- Turns the three contact arms of a 400 V breaker together through 27°, and insulates them from each other.
- Datum: its axis; x from the middle pole, y toward the contacts, z to the front (mm).
- Bearings: 10.3 saddles in walls at x ±17 to ±20, open to the front until the cover closes them.
- Arms: 5 thick copper at x 0 and ±35, on 4 mm pins at y 20.5, z 0.
- Each arm's keel has its rear face at y 11.5 and reaches z −11. It must stop the arm 8° past the closed position.
- Springs: one an arm, 7 outside, 11 long when closed, at y 0, pushing the arm's tail at z −3 to the front.
- Drive: two links on the middle pin, 25.2 apart inside.
- Beside each block, when closed: a copper braid 16 wide on the arm's tail, which ends at y −6, z 3 to 7.5; and the loop of the fixed contact's line strap, 16 wide, from y 25.5 on, z −14.5 to −5.5.
- Load: 18.6 N at each contact, 42 from the axis.
- Soot and arc heat; 8,000 operations; 50,000 a year.

The bar touches all three live arms, so it must be an insulator that arc heat does not soften: pressed glass polyester.

One outer pole twists the 10 mm shaft with 18.6 × 42 = 780 N mm. That is only 4 MPa, so the 10 mm that the bearings allow is enough.

Each pole gets a block with a 5.6 mm channel for the arm. The middle block is 24.8 mm wide and fits between the links; the outer ones are 16 mm. The deep part of the channel begins where the keel must stop, so the moulding itself limits the arm.

The springs stand in 7.9 mm wells that end at z −14, with 2 mm of floor below. Collars of 14 mm diameter beside the walls hold back gas and lengthen the sooty path between poles.

The mould parts on the axis. Side pins form the pin holes, so nothing is drilled.

CAD program (build123d, mm):

```python
"""Crossbar."""

from math import cos, radians, sin
from build123d import *

WIDTH = 107
PITCH = 35
POLES = (-PITCH, 0, PITCH)
HALF = WIDTH / 2
DRAFT = 0.55
PLAY = 0.2
ROOM = 15
ARM_T, ARM_KEEL, ARM_TAIL = 5, (-9, -11), 3
CROSSBAR = (95, 22)
ARM_PIN = (115.5, 22)
WIPE = 8
PIN_HOLE = 4.08
YOKE_X = 12.6
JOURNAL_D, BLOCK_Y, BLOCK_Z, SPRING_FLOOR, CHANNEL_FLOOR = 10, (-5.5, 25), (-16, 5.5), -14, -7
CONTACT_SPRING = (0.8, 7, 6, 17.7, -ARM_TAIL - SPRING_FLOOR)
CUT = Mode.SUBTRACT


def turned(point, pivot, angle):
    y, z, a = point[0] - pivot[0], point[1] - pivot[1], radians(angle)
    return pivot[0] + y * cos(a) - z * sin(a), pivot[1] + y * sin(a) + z * cos(a)


def outline(*corners):
    """A face from its corners; a third number rounds that corner."""
    with BuildSketch() as sketch:
        Polygon(*[c[:2] for c in corners], align=None)
        for x, y, r in [c for c in corners if len(c) == 3 and c[2]]:
            fillet(sketch.vertices().sort_by_distance((x, y, 0))[0], r)
    return sketch.face()


def rect(x0, x1, y0, y1, r=0):
    (x0, x1), (y0, y1) = sorted((x0, x1)), sorted((y0, y1))
    return outline((x0, y0, r), (x1, y0, r), (x1, y1, r), (x0, y1, r))


def disc(x, y, d):
    return Face(Wire.make_circle(d / 2)).moved(Pos(x, y))


def each_pole(half, y0, y1, r=0):
    return [rect(x - half, x + half, y0, y1, r) for x in POLES]


def drafted(faces, z0, z1, mode=Mode.ADD, angle=DRAFT):
    """Extrudes faces from z0 to z1, narrowing by the mould's draft."""
    root = Plane((0, 0, z0), z_dir=(0, 0, z1 - z0))
    prisms = [Solid.extrude(Pos(0, 0, z0) * face, (0, 0, z1 - z0)) for face in faces]
    return add([p.draft(p.faces().filter_by(Plane.XY, reverse=True), root, angle) for p in prisms], mode=mode)


def straight(faces, a, b, mode=Mode.ADD, plane=Plane.XY):
    """Extrudes faces of a plane from a to b along its normal."""
    return extrude([plane.offset(a).location * face for face in faces], amount=b - a, dir=plane.z_dir, mode=mode)


def arm_channels():
    """Their floors end where the keels of the arms stop."""
    half, stop = ARM_T / 2 + 0.3, ARM_PIN[0] - CROSSBAR[0] + turned(ARM_KEEL, (0, 0), -WIPE)[0] - 0.15
    with BuildPart() as channels:
        drafted(each_pole(half, BLOCK_Y[0] - 2, BLOCK_Y[1] + 2), BLOCK_Z[1], CHANNEL_FLOOR)
        drafted(each_pole(half, stop, BLOCK_Y[1] + 2), BLOCK_Z[1], BLOCK_Z[0])
    return channels.part


pin = ARM_PIN[0] - CROSSBAR[0]
with BuildPart() as bar:
    straight([disc(0, 0, JOURNAL_D)], -PITCH, PITCH, plane=Plane.YZ)
    blocks = [rect(x - half, x + half, *BLOCK_Y, 1) for x, half in zip(POLES, (8, YOKE_X - PLAY, 8))]
    drafted(blocks, 0, BLOCK_Z[0])
    drafted(blocks, 0, BLOCK_Z[1])
    y, z = BLOCK_Y[0], BLOCK_Z[1]
    straight([outline((y, z - 2.5), (y + 2.5, z), (y, z))], -HALF, HALF, CUT, Plane.YZ)  # clears the braids
    y, z = BLOCK_Y[1], BLOCK_Z[0]
    straight([outline((y, z + 11), (y - 11, z), (y, z))], -HALF, HALF, CUT, Plane.YZ)  # clears the line straps
    for x in (ROOM - PITCH - 1.8, PITCH - ROOM + 1.8):
        revolve(outline((x - 1.4, 0), (x + 1.4, 0), (x + 0.8, 7), (x - 0.8, 7)), Axis.X)  # collars against gas and tracking
    add(arm_channels(), mode=CUT)
    drafted([disc(x, 0, CONTACT_SPRING[1] + 0.9) for x in POLES], BLOCK_Z[1], SPRING_FLOOR, CUT)
    straight([disc(pin, 0, PIN_HOLE)], -HALF, HALF, CUT, Plane.YZ)

result = bar.part
```
